- Plug-in contact that takes one phase, 30 A at 600 V, from a busway bar.
- Datum: mounting face of a moulded insulator, on the bar's centre plane.
- Bar: 6.35 mm thick, its front edge 31.5 mm beyond the datum. The jaw is pushed on as the unit swings home from a 20 degree tilt.
- Passage through the insulator: 21.5 mm across the bar's thickness, 16.6 mm along the bar, 27 mm deep.
- Terminal: one M4 insert in the mounting face, 17 mm along the bar from the jaw's centre. The lead's ring goes under the same screw.
- Bars of the other phases lie 20 mm to either side. The rail insulates them away from their own openings.
- The joint runs warm for years and must keep its grip.
- Three per unit: 4,500 a year.

A contact that must hold its force while warm calls for a spring metal that hardly relaxes. Beryllium copper does this better than phosphor bronze, and it carries the current as well. At 4,500 a year the jaw is blanked in a die, formed on a multi-slide and silver plated.

Two leaves, 16 x 1.5 mm, rise from one foot and stand 4.4 mm apart when free. The bar spreads each by 1 mm. The foot spans the insulator's passage, so it bends as well. With 33 mm of straight leaf, and 11.6 mm of bend and half foot at a lever of some 36 mm, that gives about 130,000 x 4.5 x 1 / (33³ / 3 + 11.6 x 36²) = 22 N, and 22 x 37 / 4.8 = 170 MPa across the foot's hole, which is modest for this alloy.

The tips flare to a mouth of almost 18 mm, which catches the bar as the unit swings in. The flare brings a tip to about 5.5 mm from the next bar, so it relies on the rail's insulation.

Inner bend radii are 3 mm, two thicknesses, against cracking.

CAD program (CadQuery, mm):

```python
"""Jaw. The insulator's mounting face is at z = 1.5, on top of the foot; the bar lies toward +z and runs along y."""

import math

import cadquery as cq

M4_CLEAR = 4.5
PEG_HOLE = 3.2  # no peg enters it here: the passage's walls keep the jaw from turning
JAW_T, JAW_W, JAW_REACH, JAW_LEAF = 1.5, 16, 17, [(9.5, 0.75), (2.7, 39), (9.5, 48)]
BAR_W = 10


def strip(points, t, radius, width):
    """Bent strip along a middle line, half its width to each side of the plane."""
    points = [cq.Vector(x, z) for x, z in points]
    dirs = [(b - a).normalized() for a, b in zip(points, points[1:])]
    normals = [cq.Vector(-d.y, d.x) for d in dirs]
    mitres = [(m + n) * (1 / (1 + m.dot(n))) for m, n in zip(normals, normals[1:])]
    mitres = [normals[0]] + mitres + [normals[-1]]
    left = [p + m * (t / 2) for p, m in zip(points, mitres)]
    right = [p - m * (t / 2) for p, m in zip(points, mitres)]

    body = (
        cq.Workplane("XZ")
        .polyline([(p.x, p.y) for p in left + right[::-1]])
        .close()
        .extrude(width / 2, both=True)
    )

    # the inside of each bend is tighter than the middle line, the outside wider
    for i in range(1, len(points) - 1):
        turn = math.copysign(t / 2, dirs[i - 1].cross(dirs[i]).z)
        for corner, r in ((left[i], radius - turn), (right[i], radius + turn)):
            place = cq.selectors.NearestToPointSelector((corner.x, 0, corner.y))
            body = body.edges("|Y").edges(place).fillet(r)
    return body


leaf = JAW_LEAF
radius = 2.5 * JAW_T
t = JAW_T
width = JAW_W
reach = JAW_REACH

clip = strip([(-x, z) for x, z in leaf[::-1]] + leaf, t, radius, width)
tongue = (
    cq.Workplane("XY")
    .center(0, reach / 2 + 2.5)
    .rect(BAR_W, reach + 5)
    .extrude(t)
    .edges("|Z")
    .fillet(2)
)
bores = (
    cq.Workplane("XY")
    .center(0, reach)
    .circle(M4_CLEAR / 2)
    .extrude(t)
    .union(cq.Workplane("XY").circle(PEG_HOLE / 2).extrude(t))
)

result = clip.union(tongue).cut(bores)
```
